- Job: joins the surface cable's folding anchor to the rear of a sewer crawler.
- Datum: centre line of the body's flat rear face, at axle height. That face is 82 wide and runs from 34 below to 31 above the datum; the part stays within it.
- Body: two M6 threads, 13.5 deep, 27 to each side at datum height.
- Anchor: a bronze knuckle 18 wide and 20 high, its end rounded to R10 about an 8 mm cross pin 18 behind the face. The pin's retaining clips stand 36.3 apart.
- Motion: the knuckle folds from straight back to straight up, and must stop at both ends.
- Load: 1,000 N from the winch, in any of those directions.
- Wet, gritty sewage. 60 a year.

The yoke has to hold a pin and also stop the knuckle twice. I mill it from a stainless 303 billet, which stands the sewage bare.

An 8 mm foot, 68 wide, takes the two M6 screws. Two arms, 36 across, carry the pin in 8 mm eyes reamed in line. The slot between them is 18.6 wide, 0.3 clear on each side of the knuckle.

The slot's back wall lies 10.3 from the pin and a 4.7 mm floor lies 10.3 below it. The knuckle comes to rest on the floor when straight back and against the wall when upright, about 1.4° past each end, so no separate stop is needed. With both faces at 10, the knuckle's R10 end would have no clearance from wall or floor, and a small machining error or grit would jam it; at 10.3 it turns 0.3 clear. Two 6.6 mm reliefs clear the slot's inner corners, where a cutter's radius would catch the knuckle's square edges.

Each arm is 8.7 thick. At 1,000 N the pressure in the eyes is 1,000 / (2 × 8.7 × 8) = 7 MPa.

The part in CadQuery (millimetres):

```python
"""Tether yoke."""

import cadquery as cq


def both_sides(*points):
    return [(side * u, v) for u, v in points for side in (1, -1)]


YOKE_SCREWS = both_sides((27, 0))
YOKE_BASE = 8
YOKE_PIN = 18
YOKE_ROOM = 10.3  # from the pin to the slot's wall and floor: clears the knuckle's R10 end by 0.3

# Base and block, with rounded corners
part = (
    cq.Workplane("XY", origin=(0, 0, -15))
    .moveTo(-34, 0)
    .lineTo(34, 0)
    .lineTo(34, YOKE_BASE - 2)
    .tangentArcPoint((34 - 2, YOKE_BASE), relative=False)
    .lineTo(18 + 3.5, YOKE_BASE)
    .tangentArcPoint((18, YOKE_BASE + 3.5), relative=False)
    .lineTo(18, 30 - 3)
    .tangentArcPoint((18 - 3, 30), relative=False)
    .lineTo(-18 + 3, 30)
    .tangentArcPoint((-18, 30 - 3), relative=False)
    .lineTo(-18, YOKE_BASE + 3.5)
    .tangentArcPoint((-18 - 3.5, YOKE_BASE), relative=False)
    .lineTo(-34 + 2, YOKE_BASE)
    .tangentArcPoint((-34, YOKE_BASE - 2), relative=False)
    .close()
    .extrude(15 + 12)
)

# Slot for the knuckle, with relieved corners
slot_floor = YOKE_PIN - YOKE_ROOM
slot = (
    cq.Workplane("XY", origin=(0, 0, -YOKE_ROOM))
    .moveTo(-9.3, 30)
    .lineTo(-9.3, slot_floor)
    .threePointArc((-6, slot_floor - 3.3), (-2.7, slot_floor))
    .lineTo(2.7, slot_floor)
    .threePointArc((6, slot_floor - 3.3), (9.3, slot_floor))
    .lineTo(9.3, 30)
    .close()
    .extrude(YOKE_ROOM + 12)
)

# Screw holes and pin bore
screws = (
    cq.Workplane("XZ", origin=(0, YOKE_BASE, 0))
    .pushPoints(YOKE_SCREWS)
    .circle(6.6 / 2)
    .extrude(YOKE_BASE)
)
pin = cq.Workplane("YZ", origin=(-18, YOKE_PIN, 0)).circle(8 / 2).extrude(36)

result = part.cut(slot).cut(screws).cut(pin)
```
